When air fails, a fitter opens a locked clamp by striking this part with a mallet or a drift. It slides in an 8 mm bore through the top wall of the clamp's body. Measured down from the top face, the wall runs from 8 mm, the floor of a pocket 11.5 mm wide, to 16.6 mm. Below it, between two fork ears 12.4 mm apart, the round eye of the locked link waits at 19.6 mm and must be pushed down by 12 mm. The blow should end on the body, not on the pocket's floor. The part must not fall out in any position, and the link pushes it back up at the next closing. The body is split along the bore's axis. Weld spatter and dust settle on top. The yearly need is 1,500.

Pushing 12 mm and ending flush with the top fixes the length: 19.6 + 12 = 31.6 mm. The mallet then lands on the body. The head is 7 mm long, so it still has 1 mm to the pocket's floor at that moment.

Because the body is split along the bore, the plunger can be thicker at both ends and needs no clip. An 11 mm head stops it going in, and a 10 mm foot, 2.5 mm long, stops it coming out. The foot passes between the ears with 1.2 mm on each side and has 0.5 mm to the wall above it. The shank is 7.85 mm, loose enough for a dirty 8 mm bore.

I turn it from C45 bar, then harden it against mallet and link, and blacken it. Small round reliefs at both shoulders take away the sharp corners where a struck, hardened part would crack. A dimple in the head centres a drift. But a drift narrower than the 11.5 mm pocket follows the head in and drives it the last 1 mm onto the floor. So I ask the designer of the clamp's accessories for a drift of its own, with a 20 mm shoulder and a nose 3 mm thick and 2.5 mm long. The dimple is 3.5 mm wide and 3 mm deep, so the nose doesn't reach its bottom and the shoulder bears on the head. When the head is flush with the top, the shoulder lands on the body, with 4.25 mm on each side of the pocket, and the head stops 1 mm above the floor, as under the mallet. This drift must be kept beside the clamp, because any drift narrower than the pocket still ends on the floor.

The model, in CadQuery:

```python
"""Release plunger. The struck face is at Z = 0; its dimple centres a drift."""

import cadquery as cq

CRANK = 30  # crank radius
OVER_CENTRE = 0.4  # roller pin past dead centre when locked, held to 0.1 either way
PIN_U = -CRANK - OVER_CENTRE
LEAD = 0.5
TOP = -62
SLOT_DEPTH = 8
LINK_R = 12
NOSE = 15
PLUNGER_HEAD_D, PLUNGER_EDGE = 11, 0.6
DIMPLE_D, DIMPLE_DEPTH, DIMPLE_SINK = 3.5, 3, 5.5  # deeper than the drift's nose, 3 x 2.5, so that its 20 mm shoulder bears on the head
RELEASE, RELEASE_OVER, RELEASE_SPARE = 12, 1, 0.5  # travel in; room beyond that, and outward
PLUNGER_D = 7.85
PLUNGER_FOOT_D = 10
PLUNGER_RELIEF = 0.5
PLUNGER_U = TOP - RELEASE
PLUNGER_L = PIN_U - LINK_R - PLUNGER_U
PLUNGER_HEAD_L, PLUNGER_FOOT_L = SLOT_DEPTH - RELEASE_OVER, NOSE - LINK_R - RELEASE_SPARE
PLUNGER_RELIEFS = [-PLUNGER_HEAD_L - PLUNGER_RELIEF, PLUNGER_FOOT_L + PLUNGER_RELIEF - PLUNGER_L]  # round both shoulders' roots

head_relief, foot_relief = PLUNGER_RELIEFS

plunger = (
    cq.Workplane("XZ")
    .lineTo(PLUNGER_HEAD_D / 2, 0)
    .lineTo(PLUNGER_HEAD_D / 2, -PLUNGER_HEAD_L)
    .lineTo(PLUNGER_D / 2, -PLUNGER_HEAD_L)
    .threePointArc(
        (PLUNGER_D / 2 - PLUNGER_RELIEF, head_relief),
        (PLUNGER_D / 2, head_relief - PLUNGER_RELIEF),
    )
    .lineTo(PLUNGER_D / 2, foot_relief + PLUNGER_RELIEF)
    .threePointArc(
        (PLUNGER_D / 2 - PLUNGER_RELIEF, foot_relief),
        (PLUNGER_D / 2, PLUNGER_FOOT_L - PLUNGER_L),
    )
    .lineTo(PLUNGER_FOOT_D / 2, PLUNGER_FOOT_L - PLUNGER_L)
    .lineTo(PLUNGER_FOOT_D / 2, -PLUNGER_L)
    .lineTo(0, -PLUNGER_L)
    .close()
    .revolve(360, (0, 0), (0, 1))
)
plunger = plunger.faces(">Z").edges().chamfer(PLUNGER_EDGE)
plunger = plunger.faces("<Z").edges().chamfer(LEAD)
plunger = plunger.faces(">Z").workplane(origin=(0, 0, 0)).hole(DIMPLE_D, DIMPLE_DEPTH)
plunger = (
    plunger.faces(">Z")
    .edges(cq.selectors.RadiusNthSelector(0))
    .chamfer((DIMPLE_SINK - DIMPLE_D) / 2)
)

result = plunger
```
